- Purpose: holds one of two stand rails of a welder's frame on a moving steel deck.
- Datum: centreline of the rail, seen from above. The rail is a box section, 51 mm wide and 440 mm long, and lies along this part on its narrow side.
- The deck has two M10 threads, 50 mm to one side of the centreline and 300 mm apart, symmetric to the rail's middle. Screw heads are 16 mm across and are driven from above.
- Deck and frame are both welded structures, so allow for some error in hole position.
- Load: about 50 kg on each rail. The deck speeds up and brakes at up to 6 m/s² along the rail.
- Make 120 a year.

The load is small: 50 kg × 6 m/s² = 300 N along the rail, shared by two M10 screws. The part only has to join rail and deck and lie flat, so it is a laser-cut plate of S235, 9.53 mm thick.

It is as long as the rail, 440 mm, and welded along it. On the screw side it reaches 70 mm from the centreline. The heads then have 17 mm to the rail, enough for a key and the weld, and 12 mm to the edge. On the other side it ends at 35 mm, which leaves a ledge of about 10 mm for the second weld.

The holes are 12 mm for M10, a millimetre more than usual, to take up errors between the two weldments. Corners are rounded by 6 mm. The same plate, turned by 180°, serves the other rail.

CAD program (CadQuery, mm):

```python
"""Stand foot."""

import cadquery as cq

P10 = 9.53

CAGE_Y = (-700, -260)
CAGE_D = CAGE_Y[1] - CAGE_Y[0]
STAND_HOLES = [(50, -300 / 2), (50, 300 / 2)]
FOOT_X = (-35, 70)


def make_stand_foot():
    return (
        cq.Workplane("XY")
        .center(sum(FOOT_X) / 2, 0)
        .rect(FOOT_X[1] - FOOT_X[0], CAGE_D)
        .extrude(P10)
        .edges("|Z")
        .fillet(6)
        .faces(">Z")
        .workplane(origin=(0, 0, 0))
        .pushPoints(STAND_HOLES)
        .hole(12)
    )


result = make_stand_foot()
```
